Nine bricks standing side by side at 80 mm pitch are gripped by their ends. Your part presses on one end of all nine, through sponge pads of 66 x 28 mm that are glued on. A gripper has four, 1,200 a year, and they should all be the same piece.

Zero is the middle of a level line on which four guide rods of 20 mm pass square through the part, at 200 and 260 mm to each side. Two of them, at −260 and +200 mm, drive the part through hubs that need 28 mm holes. The other two must pass freely. On two of the four parts an air cylinder pushes at the middle, 9 mm below the line, with an M12 screw.

The pads are centred 142 mm below the line. The gripper's frame is 40 mm above it. Each pad presses with 160 N. The robot lifts every kilogram of this, so keep it light. A separate rib will stiffen it lengthwise.

All the features lie in one plane, so the part is a flat plate cut by laser, and the pads and hubs go on it afterwards. It is S355, 9.53 mm thick.

A bar 60 mm high and 720 mm long carries the holes and stays 10 mm under the frame. Nine fingers of 40 mm width hang from it and end in feet of 70 x 30 mm, just larger than the pads. The gaps between the fingers save about 2.8 kg on each comb.

A finger bends over 112 mm below the bar: 160 x 112 / 605 = 30 MPa, and its tip gives 0.13 mm, far less than the pad does. All corners have a 5 mm radius.

The four rod holes are all 28 mm. They take a hub or clear a passing rod by 4 mm, so the comb can face either way. A 13.5 mm hole takes the cylinder's screw.

The part in CadQuery (millimetres):

```python
"""Jaw comb. The origin is the brief's zero, on the comb's back face; y points down."""

import cadquery as cq

CLEARANCE = {3: 3.4, 4: 4.5, 5: 5.5, 6: 6.6, 8: 9, 10: 11, 12: 13.5, 16: 17.5, 20: 22, 24: 26}  # ISO 273
PROFILE = 80
FRAME_TOP = -808
ROD_Z = -928
JAW_TIP = -1085
JAW_STROKE = 25
FINGERS = 9
FINGER_PITCH = 80
FINGER_WIDTH = 40
FINGER_FOOT = (70, 30)
COMB_BAR = 60
COMB_THICK = 9.53
FINGER_X = [(k - (FINGERS - 1) / 2) * FINGER_PITCH for k in range(FINGERS)]
FINGER_LENGTH = ROD_Z - JAW_TIP
GUIDE_BAR = (630, 2 * (FRAME_TOP - PROFILE - ROD_Z), 25)
AIR_CYLINDER = (96, 54 + JAW_STROKE)
AIR_DROP = (AIR_CYLINDER[0] - GUIDE_BAR[1]) / 2 + 1  # the cylinder lies so far under the pull rods, to clear the frame
PULL_ROD_X = (-260, 200)
COMB_HOLE = 28
AIR_ROD_THREAD = 12


def make_jaw_comb():
    finger = [
        (FINGER_WIDTH / 2, COMB_BAR / 2),
        (FINGER_WIDTH / 2, FINGER_LENGTH - FINGER_FOOT[1]),
        (FINGER_FOOT[0] / 2, FINGER_LENGTH - FINGER_FOOT[1]),
        (FINGER_FOOT[0] / 2, FINGER_LENGTH),
    ]
    end = FINGERS * FINGER_PITCH / 2
    fingers = [(middle + side * x, y) for middle in FINGER_X[::-1] for side in (1, -1) for x, y in finger[::side]]
    outline = [(end, -COMB_BAR / 2), (end, COMB_BAR / 2), *fingers, (-end, COMB_BAR / 2), (-end, -COMB_BAR / 2)]
    return (
        cq.Workplane("XY")
        .polyline(outline)
        .close()
        .extrude(COMB_THICK)
        .edges("|Z")
        .fillet(5)
        .faces(">Z")
        .workplane(origin=(0, 0, 0))
        .pushPoints([(side * x, 0) for x in PULL_ROD_X for side in (-1, 1)])
        .hole(COMB_HOLE)
        .pushPoints([(0, AIR_DROP)])
        .hole(CLEARANCE[AIR_ROD_THREAD])
    )


result = make_jaw_comb()
```
